A player turns this part between finger and thumb to set how hard one key of a finger exerciser is to press; 500,000 are needed a year. It runs on a fixed brass post with a right-hand square thread, 5.5 mm across, 4.5 mm at the root, with a 1.5 mm lead and grooves 0.7 mm wide. The post's knurled foot, up to 4.5 mm across, must pass through it. At its lowest it rests on a floor, in a recess 13.7 mm across and 1 mm deep. It climbs 6 mm until it meets a 5.5 mm shoulder 9 mm above that floor. The pressed key comes down to 10.5 mm. Pillars stand 6.9 mm from the axis on either side, with front and back faces 5.3 mm from it. A spring, 8.5 mm outside and 6.5 mm inside, stands on the part and pushes with up to 38 N. Forced against the floor, the thread carries 150 N.

The key leaves 10.5 - 6 = 4.5 mm for the thickness, so the nut is 4.2 mm thick. At 13.3 mm across it clears the pillars by 0.25 mm and stands 1.35 mm proud of their faces for the fingers.

It is turned from brass bar drawn with its 40 straight teeth already on, so no knurling is needed. Everything else is cut from one side in one chucking.

A seat 8.8 mm across, with its floor 1.2 mm below the top face, centres the spring. A shallow well 10.5 mm across surrounds it. The seat's floor is 3 mm above the underside, so it meets the shoulder after exactly 6 mm.

That leaves two turns of thread. Even if only one and a half of them bear, on about 11 mm², 150 N gives some 14 MPa, little for brass. The 4.6 mm bore lets the post's foot through, and grooves 0.9 mm wide leave 0.1 mm of play.

The model, in FreeCAD:

```python
"""Thumb nut. Its thread is only 0.55 diameters long, but 150 N puts only some 14 MPa on it. Origin: the middle of its underside."""

import math

import FreeCAD as App
import Part
from FreeCAD import Vector

SMALL_EDGE = 0.3
THREAD_D = 5.5
ROOT_D = 4.5
LEAD = 1.5
NUT_GROOVE = 0.9
THREAD_PLAY = 0.1
NUT_T, WELL_D, WELL_H, TEETH, TOOTH_H = 4.2, 10.5, 0.4, 40, 0.35
SEAT_D, SEAT_H = 8.8, 1.2  # keeps the spring off the thread
NUT_D = 13.3


def thread_turn(inner_d, outer_d, width):
    """One turn of a square groove, which starts on +x at z = 0."""
    middle = (inner_d + outer_d) / 4
    path = Part.Wire(Part.makeHelix(LEAD, LEAD, middle))
    profile = Part.makePolygon([
        Vector(inner_d / 2, 0, -width / 2),
        Vector(outer_d / 2, 0, -width / 2),
        Vector(outer_d / 2, 0, width / 2),
        Vector(inner_d / 2, 0, width / 2),
        Vector(inner_d / 2, 0, -width / 2),
    ])
    return path.makePipeShell([profile], True, True)


def knurl():
    """The corners of the nut's straight knurl: tip, root, tip and so on."""
    points = []
    for i in range(2 * TEETH):
        radius = NUT_D / 2 - i % 2 * TOOTH_H
        angle = math.radians(i * 180 / TEETH)
        points.append(Vector(radius * math.cos(angle), radius * math.sin(angle), 0))
    return points


nut = Part.makeCylinder(NUT_D / 2 + SMALL_EDGE, NUT_T)
rims = [edge for edge in nut.Edges if isinstance(edge.Curve, Part.Circle)]
nut = nut.makeChamfer(2 * SMALL_EDGE, rims)

corners = knurl()
outline = Part.makePolygon(corners + [corners[0]])
nut = nut.common(Part.Face(outline).extrude(Vector(0, 0, NUT_T)))

top, down = Vector(0, 0, NUT_T), Vector(0, 0, -1)
nut = nut.cut(Part.makeCylinder(WELL_D / 2, WELL_H, top, down))
nut = nut.cut(Part.makeCylinder(SEAT_D / 2, SEAT_H, top, down))
nut = nut.cut(Part.makeCylinder((ROOT_D + THREAD_PLAY) / 2, NUT_T, top, down))

turn = thread_turn(ROOT_D - 1, THREAD_D + THREAD_PLAY, NUT_GROOVE)
for i in range(-1, int(NUT_T / LEAD) + 1):
    nut = nut.cut(turn.translated(Vector(0, 0, i * LEAD)))

result = nut
Part.show(result)
```
